Job: close the belt room under a robot's outer arm, and carry the collar that seals its tool shaft. 300 a year; customers remove it to change belts.

Datum is the elbow axis and the arm's flat underside, x forward. The underside is 82 mm wide and ends at x = 315 with rounded corners. It has M3 threads at x = 62 and 205, 35 mm to each side, and at x = 304, 31 mm to each side.

Round the elbow axis is a ring, Ø104, 10 mm deep. At x = 142 a turning pulley cap, Ø26, with its screw head hangs 2.7 mm below the underside. At x = 275 comes the collar: flange Ø54 × 7, spigot Ø34 × 2, three M3 screws on Ø43. The inner arm passes 19 mm below the underside.

A 4 mm plate is enough for a closure, but not at the pulley: clearing a head that hangs down 2.7 mm would leave about 1 mm or less. So I add a belly, 50 mm wide and 7 mm deep, along the middle, and pocket it 8 mm from inside. That leaves a 3 mm floor with 5 mm under the turning screw. At 11 mm in all, the lid stays 8 mm above the inner arm.

The belly ends at the collar in an arc of Ø55, flush with the 7 mm flange. A Ø34 bore in the plate centres the spigot.

The tail is a Ø107 arc, 1.5 mm clear of the elbow ring. The outline is 81 mm wide, just inside the arm's edge, with a 2 mm radius below. Six countersunk screws hold it. I mill it from 6061 plate, inside first; 300 a year don't justify a casting pattern for so flat a piece.

The part in build123d (millimetres):

```python
"""Belt lid."""

import math
from build123d import *

OUTER_LINK = 275
LEAD_IN = 0.5
CLEAR = {3: 3.4, 4: 4.5, 5: 5.5, 6: 6.6, 8: 9, 10: 11}
COUNTERSINK_D = 6.8                          # ISO 10642 M3
CUT = Mode.SUBTRACT
CENTRE = [(0, 0)]


def circle_of(count, pcd, start=0, x=0):
    turns = [math.radians(start + 360 * k / count) for k in range(count)]
    return [(x + pcd / 2 * math.cos(t), pcd / 2 * math.sin(t)) for t in turns]


def grid(xs, ys):
    return [(x, y) for x in xs for y in ys]


LID_T, LID_HALF, LID_TAIL, LID_NOSE, LID_R, LID_RING_GAP = 4, 40.5, 38, 314.5, 12.5, 107
LID_EDGE = 2
BELLY_HALF, BELLY_H, BELLY_TAIL, BELLY_R = 25, 7, 56, 12
BELLY_POCKET = (60, 240, 21, 8, 8)                           # x from, x to, half width, depth, corner
LID_SIDE_SCREWS = grid((62, 205), (-35, 35))
LID_SCREWS = LID_SIDE_SCREWS + grid((304,), (-31, 31))
COLLAR_OD = 54
COLLAR_SPIGOT = 34
COLLAR_PCD = 43


def turned(profile, at=CENTRE, mode=Mode.ADD):
    """Revolves an outline of (diameter, z) about z, at each place."""
    outline = Face(Wire.make_polygon([(d / 2, 0, z) for d, z in profile]))
    with Locations(*at):
        add(Solid.revolve(outline, 360, Axis.Z), mode=mode)


def disc(d, z0, z1, at=CENTRE, mode=Mode.ADD):
    turned([(0, z0), (d, z0), (d, z1), (0, z1)], at, mode)


def hole(d, z0, z1, at=CENTRE):
    disc(d, z0, z1, at, CUT)


def seat(d, mouth, floor, at=CENTRE):
    """A bore with a lead-in chamfer at its mouth."""
    way = math.copysign(1, floor - mouth)
    turned([(0, mouth), (d + 2 * LEAD_IN, mouth), (d, mouth + way * LEAD_IN), (d, floor), (0, floor)], at, CUT)


def countersunk(top, bottom, at):
    way = math.copysign(1, bottom - top)
    turned([(0, top), (COUNTERSINK_D, top), (CLEAR[3], top + way * (COUNTERSINK_D - CLEAR[3]) / 2), (CLEAR[3], bottom), (0, bottom)], at, CUT)


def block(x0, x1, y0, y1, z0, z1, r=0, mode=Mode.ADD, draft=0, plane=Plane.XY):
    """A rectangle, with corner radius r, drawn at z0 and extruded to z1; draft narrows it on the way."""
    with BuildSketch(plane.offset(z0)) as sketch:
        with Locations(((x0 + x1) / 2, (y0 + y1) / 2)):
            RectangleRounded(x1 - x0, y1 - y0, r) if r else Rectangle(x1 - x0, y1 - y0)
    extrude(sketch.sketch, amount=z1 - z0, taper=draft, mode=mode)


def pad(sizes, z0, z1):
    """A milled pocket, centred across the arm."""
    x0, x1, half, r = sizes
    block(x0, x1, -half, half, z0, z1, r, CUT)


x0, x1, half, depth, r = BELLY_POCKET
bottom = -LID_T - BELLY_H
with BuildPart() as part:
    with BuildSketch() as plan:
        with Locations(((LID_TAIL + LID_NOSE) / 2, 0)):
            Rectangle(LID_NOSE - LID_TAIL, 2 * LID_HALF)
        fillet(plan.vertices().group_by(Axis.X)[-1], LID_R)
    extrude(amount=-LID_T)
    fillet(part.edges().group_by(Axis.Z)[0].filter_by(lambda edge: edge.center().X > LID_TAIL + 1), LID_EDGE)
    block(BELLY_TAIL, OUTER_LINK + 2, -BELLY_HALF, BELLY_HALF, bottom, -LID_T, BELLY_R)
    hole(COLLAR_OD + 1, bottom, -LID_T, [(OUTER_LINK, 0)])
    hole(LID_RING_GAP, bottom, 0)
    pad((x0, x1, half, r), -depth, 0)
    seat(COLLAR_SPIGOT, -LID_T, 0, [(OUTER_LINK, 0)])
    hole(3, -LID_T, 0, circle_of(3, COLLAR_PCD, 0, OUTER_LINK))
    countersunk(-LID_T, 0, LID_SCREWS)

result = part.part
```
